- Lets a sensor count the turns of a rotor shaft, so that the controller knows its speed.
- Shaft: 25 mm, up to 2,000 rpm. An 8 mm wide key stands up to 15.5 mm from the axis.
- The disc is clamped between a 38 mm spacer and the next part on the shaft.
- Sensor: a Hall type that responds to magnetic steel. Its nose is 10 mm wide, 11 mm long along the shaft, and ends 36 mm from the axis.
- The disc must not upset the rotor's balance.
- Air may be damp; no coating that can flake.
- 120 a year.

The sensor needs magnetic metal and the damp air calls for stainless, so the disc is 430, a ferritic grade. The common 304 would hardly be seen.

It is a flat piece, laser-cut from 3 mm sheet and tumbled. At 70 mm diameter the rim passes the sensor with a 1 mm gap. Twelve gaps, 8 mm wide and 5 mm deep, leave teeth about 10 mm wide, as wide as the sensor's nose. At 2,000 rpm that makes 12 × 33.3 = 400 pulses a second. The even spacing keeps the teeth in balance.

The bore is 25.2 mm, an easy slide onto the shaft, and the keyway carries the disc round even if the clamping loosens.

The part in FreeCAD (millimetres):

```python
"""Speed disc."""

import FreeCAD as App
import Part
from FreeCAD import Vector

SHAFT_END_D = 25
KEY = (8, 7, 18)
KEYWAY_TOP = 15.8
KEYWAY_W = KEY[0] + 0.06
DISC_T = 3
DISC_D = 70
DISC_TEETH = 12
DISC_GAP = (5, 8)
DISC_BORE = SHAFT_END_D + 0.2

base = Vector(0, 0, -DISC_T)
axis = Vector(0, 0, 1)

disc = Part.makeCylinder(DISC_D / 2, DISC_T, base)

gap = Part.makeBox(2 * DISC_GAP[0], DISC_GAP[1], DISC_T,
                   Vector(DISC_D / 2 - DISC_GAP[0], -DISC_GAP[1] / 2, -DISC_T))
gaps = [gap.rotated(Vector(0, 0, 0), axis, i * 360 / DISC_TEETH) for i in range(DISC_TEETH)]
disc = disc.cut(gaps)

# The bore's seam is turned to +y, where the keyway removes it
bore = Part.makeCylinder(DISC_BORE / 2, DISC_T, base).rotated(Vector(0, 0, 0), axis, 90)
disc = disc.cut(bore)

keyway = Part.makeBox(KEYWAY_W, KEYWAY_TOP, DISC_T, Vector(-KEYWAY_W / 2, 0, -DISC_T))
disc = disc.cut(keyway)

result = disc
Part.show(result)
```
